Small steering ball for a model car's servo arm. The arm is nylon; from its flat underside an M2.5 tapped hole runs up 5.5 mm through a 5.2 mm boss, then opens into a 2.7 mm bore for another 1.1 mm. Below that face hangs the ball, 4.8 mm in diameter with its centre 4.0 mm down. A plastic cup snaps over it from below: its mouth is 4.65 mm, and its rim, 6.5 mm across, reaches 1.65 mm above the ball's centre. The cup spins freely and rocks up to 15°, in dust. The link pulls sideways with up to 14 N. The stud is screwed in from below before the cup goes on, and 300,000 are needed each year.

Sideways pull 4 mm below the seat bends the thread by 14 x 4 = 56 N mm. At an M2.5 root of 1.95 mm that is about 77 MPa, easy for steel and too much for a plastic stud to bear for long.

A soft cold-heading steel suits the volume. The blank is headed with its socket, the thread is rolled, and then neck and ball are turned so that the cup runs on a true surface. Nickel plating keeps rust off.

A collar 4.8 mm across spreads the tipping load over the boss's face. Below it a cone runs down to a 3.2 mm neck, thin enough for the cup to rock well past 15°. The ball ends in a flat 2 mm below its centre, with a 1.5 mm hexagon socket, because the stud is screwed in from that side. The 5.8 mm thread reaches through the whole tapped length.

The part in build123d (millimetres):

```python
"""Ball stud. Thread up, ball down; the origin is on the collar's seat."""

import math
from build123d import *

BALL_D, BALL_DROP, BALL_FLAT = 4.8, 4, 2
STUD_COLLAR_D, STUD_COLLAR_T, STUD_CONE_H, NECK_D = 4.8, 0.3, 1.1, 3.2
STUD_THREAD_D = 2.5
STUD_THREAD_L = 5.8
STUD_POINT = 0.35
STUD_SOCKET_AF, STUD_SOCKET_DEPTH = 1.5, 1.8


def level(z):
    return Plane.XY.offset(z)


ball_r, neck_r, thread_r = BALL_D / 2, NECK_D / 2, STUD_THREAD_D / 2
neck_end = -BALL_DROP + math.sqrt(ball_r**2 - neck_r**2)
end = -BALL_DROP - BALL_FLAT
with BuildPart() as stud:
    with BuildSketch(Plane.XZ):
        with BuildLine():
            ball = ThreePointArc((neck_r, neck_end), (ball_r, -BALL_DROP), (math.sqrt(ball_r**2 - BALL_FLAT**2), end))
            Polyline(ball @ 1, (0, end), (0, STUD_THREAD_L), (thread_r - STUD_POINT, STUD_THREAD_L), (thread_r, STUD_THREAD_L - STUD_POINT), (thread_r, 0),
                     (STUD_COLLAR_D / 2, 0), (STUD_COLLAR_D / 2, -STUD_COLLAR_T), (neck_r, -STUD_CONE_H), ball @ 0)
        make_face()
    revolve(axis=Axis.Z)
    with BuildSketch(level(end)):
        RegularPolygon(STUD_SOCKET_AF / 2, 6, major_radius=False)
    extrude(amount=STUD_SOCKET_DEPTH, mode=Mode.SUBTRACT)

result = stud.part
```
